A truck-shaped computer case has a sloping post at each side of its windscreen, which carries the front of the roof.

- Measured up the slope from the inner corner at the knee, the roof rail's flat end face stands at 120.4 mm, square to the post. The post must bear on it.
- Formed joints, 16.2 mm wide inside, grip the post at both ends. Their M4 screws enter its outer side face on the centre line, 39 mm from the knee and 39 mm from the roof rail's face.
- The windscreen's M4 screws enter the front face on the centre line, 30 and 94 mm up.
- Screw positions may shift by a few millimetres between builds.
- A hand on the roof gives about 38 N at the foot and 3.4 N m at the top.
- Indoors; 20 a year.

Screws enter two faces, and their places move a little from build to build. A slotted section suits this better than drilled bar: a loose tapped strip slides to wherever the screw falls. I use 16 mm square 6063-T6 rail, which sits in the 16.2 mm joints with 0.2 mm of play. Each face has a 4.4 mm slot for an M4 screw, over a 7.6 mm channel for the strip.

The piece is sawn square at both ends to 120 mm. Pushed up against the roof rail, it leaves 0.4 mm free at the knee, so the upper end always bears and the saw's tolerance goes where it does no harm. The square end gives a flat butt, with no mitre to match on this piece.

Strength is no issue: 3,400 N mm over a section modulus of about 400 mm³ is 9 MPa. The section is set by the screws and joints, not by the load.

CAD program (CadQuery, mm):

```python
"""Pillar. z runs up the slope from the middle of its foot, which stands 0.4 mm above the knee's inner corner."""

import cadquery as cq

RAIL, RAIL_CORNER = 16, 1
MID = RAIL / 2
SLOT, LIP = 4.4, 1.1
CHANNEL, CHANNEL_DEPTH = 7.6, 3.3
SLOT_FLOOR, SLOT_DEPTH, CORE_HOLE = 4, 5.1, 3.3
PILLAR = 120

half_slot = [(SLOT / 2, MID), (SLOT / 2, MID - LIP), (CHANNEL / 2, MID - LIP),
             (CHANNEL / 2, MID - CHANNEL_DEPTH), (SLOT_FLOOR / 2, MID - SLOT_DEPTH)]
slot = (
    cq.Workplane("XY")
    .polyline([(-x, y) for x, y in half_slot] + half_slot[::-1])
    .close()
    .extrude(PILLAR)
)

part = (
    cq.Workplane("XY")
    .rect(RAIL, RAIL)
    .extrude(PILLAR)
    .edges("|Z")
    .fillet(RAIL_CORNER)
    .cut(cq.Workplane("XY").circle(CORE_HOLE / 2).extrude(PILLAR))
)
for angle in (0, 90, 180, 270):
    part = part.cut(slot.rotate((0, 0, 0), (0, 0, 1), angle))

result = part
```
